- Carries a drag chain along the top of a router's moving beam.
- Datum: the beam's middle, at the rear edge of the shelf's room; depths run forward.
- Support: three pads on the beam, 24 mm wide, at the middle and 380 mm to each side. They reach forward to 83 mm.
- Housings at both ends leave 874 mm between them. The carriage passes at a depth of 110 mm.
- Chain: 50 mm wide, centred at a depth of 42 mm. Two M4 screws, 28 mm apart, hold its end 321.5 mm left of the middle. No nut can be reached below.
- A bundle of cables 21 mm thick rises 442 mm left of the middle, at the same depth.
- Load: about 10 N of chain and cables over each span.
- Coolant spray. The beam's mass matters. 300 a year.

A flat plate is enough, as 10 N over a 380 mm span bends 4 mm aluminium by about 0.2 mm. In 5052-H32 the shelf weighs 1.0 kg; in steel of the same thickness it would weigh 3 kg, all of it on the moving gantry.

The 4 mm thickness also gives the chain's M4 screws a full thread in the plate itself, so no nut is needed below. The plate is laser-cut, then drilled and tapped.

It is 872 x 108 mm: 1 mm short of each housing and 2 mm short of the carriage. The part that overhangs the pads shields the guide below from spray.

Six fixing holes lie at depths of 8 and 73 mm, on either side of the chain, so that it never rubs on a screw head. A notch 30 mm wide at the left end lets the cables up.

The part in build123d (millimetres):

```python
"""Chain shelf, drawn upside down: x to the right from the beam's middle, y forward from the rear edge, z down from the upper face."""

import math
from collections import defaultdict
from functools import cache
from itertools import pairwise, product as combinations
from typing import NamedTuple
from build123d import *

UP = Vector(0, 0, 1)
DOWN = -UP
CUT = Mode.SUBTRACT


def pair(half, middle=0):
    return (middle - half, middle + half)


def row(count, pitch, middle=0):
    return tuple(middle + pitch * (k - (count - 1) / 2) for k in range(count))


def grid(x, y, z=0):
    """Every combination of the given values, as points."""
    return [Vector(p) for p in combinations(*(v if isinstance(v, tuple) else (v,) for v in (x, y, z)))]


CLEAR = {3: 3.4, 4: 4.5, 5: 5.5, 6: 6.6, 8: 9, 10: 11}
EDGE_BREAK = 0.3
SEAM = 0.2
BEAM_DEPTH = 80
LOOM_X = 442
LOOM_Z = 42
HOUSING_X = 437
SHELF_T, SHELF_PAD_X, SHELF_SCREW_Z = 4, row(3, 380), (8, 73)
CHAIN_PITCH = 47
CHAIN_PAD = 1
X_CHAIN_START = -345
X_CHAIN_END = -15
CHAIN_SCREWS = pair(14)


class Guide(NamedTuple):
    """A profile rail and its block."""
    rail_w: float
    rail_h: float
    sink: float
    screw: int
    height: float
    block_w: float
    block_l: float
    holes: tuple

    @property
    def thread(self):
        """The depth of the block's threads."""
        return self.screw + 1

    @property
    def grip(self):
        """What lies under the heads of the screws into the block."""
        return BLOCK_SCREW_L - self.screw


class Chain(NamedTuple):
    """A drag chain. It lies on y = 0 from its fixed end toward +x, and turns back above to its moving end at x = reach."""
    height: float
    radius: float
    pitch: float
    links: int
    reach: float

    @property
    def swing(self):
        """How far a link turns on the one before it, from straight to the chain's radius."""
        return 2 * math.degrees(math.asin(self.pitch / 2 / self.radius))

    def pins(self, travel):
        def path(run):
            bent = min(max(run - lying, 0) / self.radius, math.pi)
            x = min(run, lying) + self.radius * math.sin(bent) - max(run - lying - math.pi * self.radius, 0)
            return x, CHAIN_PAD + self.height / 2 + self.radius * (1 - math.cos(bent))

        lying = (self.links * self.pitch - math.pi * self.radius + self.reach + travel) / 2
        for _ in range(4):  # the links are chords of the bend
            run, pins = 0, [path(0)]
            while len(pins) <= self.links:
                for _ in range(6):
                    run += self.pitch - math.dist(path(run), pins[-1])
                pins.append(path(run))
            lying += (self.reach + travel - pins[-1][0]) / 2
        return pins

    def headings(self, travel):
        return [math.degrees(math.atan2(abs(b[1] - a[1]), b[0] - a[0])) for a, b in pairwise(self.pins(travel))]

    def bends(self, travel):
        """The angle at each pin but the last, which closes the loop."""
        return [b - a for a, b in pairwise(self.headings(travel)[:-1])]

    def places(self, frame):
        return [frame * Location((*pin, 0), (0, 0, heading)) for pin, heading in zip(self.pins(0), self.headings(0))]

    def end_screws(self):
        return grid(self.pitch / 2, -self.height / 2 - CHAIN_PAD, CHAIN_SCREWS)


TALL_CHAIN = Chain(40, 64, CHAIN_PITCH, 24, X_CHAIN_END - X_CHAIN_START)
HG20 = Guide(20, 17.5, 8.5, 5, 30, 44, 77.5, (32, 36))
BLOCK_SCREW_L = 12


def seen(points, source, target=Location()):
    """Points of the frame source, as seen from the frame target."""
    return [(target.inverse() * source * Pos(p)).position for p in points]


def rounds(points, way, d, span, mode=Mode.ADD):
    """Cylinders along way, over span from each point."""
    with Locations(*[Plane(Vector(p) + way * (sum(span) / 2), z_dir=way) for p in points]):
        Cylinder(d / 2, abs(span[1] - span[0]), mode=mode)


def holes(points, way, d, depth):
    """Holes in a face that looks along way."""
    rounds(points, way, d, (-depth, 0), CUT)


def outline(points, radius=0):
    with BuildSketch() as sketch:
        area = sum(a[0] * b[1] - a[1] * b[0] for a, b in pairwise([*points, points[0]]))
        Polygon(*(points if area > 0 else points[::-1]), align=None)
        if radius:
            fillet(sketch.vertices(), radius)
    return sketch.sketch


def oblong(x, y, radius=0):
    return outline([(x[0], y[0]), (x[1], y[0]), (x[1], y[1]), (x[0], y[1])], radius)


def prism(sketch, z, mode=Mode.ADD, on=Plane.XY, taper=0):
    """Extrudes a sketch, or a list of them, between two heights."""
    faces = [on.offset(z[0]) * face for one in (sketch if isinstance(sketch, list) else [sketch]) for face in one.faces()]
    extrude(faces, amount=z[1] - z[0], taper=taper, mode=mode)


def break_edges(sheet, size):
    """Chamfers the cut edges on both sides of a sheet, all but its round holes and the inner seams of a pan's corners.
    With size 0 they stay as the laser leaves them."""
    if not size:
        return
    beside = defaultdict(list)
    for face in sheet.faces():
        for edge in face.edges():
            beside[edge].append(face)
    skin = list(sheet.faces().sort_by(SortBy.AREA)[-2:])
    for face in skin:  # both sides run on through the bends
        for edge in face.edges():
            skin += [other for other in beside[edge] if other not in skin and other.normal_at(edge @ 0.5).dot(face.normal_at(edge @ 0.5)) > 0.99]
    cut = [edge for edge, faces in beside.items() if not edge.is_closed and sum(face in skin for face in faces) == 1]
    upright = {edge: tuple(edge @ 0.5)[:2] for edge in ShapeList(cut).filter_by(Axis.Z)}
    seams = [edge for edge, p in upright.items() if any(SEAM < math.dist(p, q) < 2 * SEAM for q in upright.values())]
    for seam in seams:  # a seam runs on round a bend
        seams += [edge for edge in cut for u in (0, 1) for v in (0, 1) if edge @ u == seam @ v and abs((edge % u).dot(seam % v)) > 0.99 and edge not in seams]
    chamfer([edge for edge in cut if edge not in seams], size)


@cache
def make_chain_shelf(edge=EDGE_BREAK):
    with BuildPart() as shelf:
        prism(oblong(pair(HOUSING_X - 1), (0, BEAM_DEPTH + HG20.height - 2), 2), (0, SHELF_T))
        prism(oblong(pair(34, -LOOM_X), pair(15, LOOM_Z), 10), (0, SHELF_T), CUT)
        holes(grid(SHELF_PAD_X, SHELF_SCREW_Z), DOWN, CLEAR[4], SHELF_T)
        holes(seen(grid(TALL_CHAIN.pitch / 2, CHAIN_SCREWS), Pos(X_CHAIN_START, LOOM_Z)), DOWN, 4, SHELF_T)
        break_edges(shelf.part, edge)
    return shelf.part


result = make_chain_shelf()
```
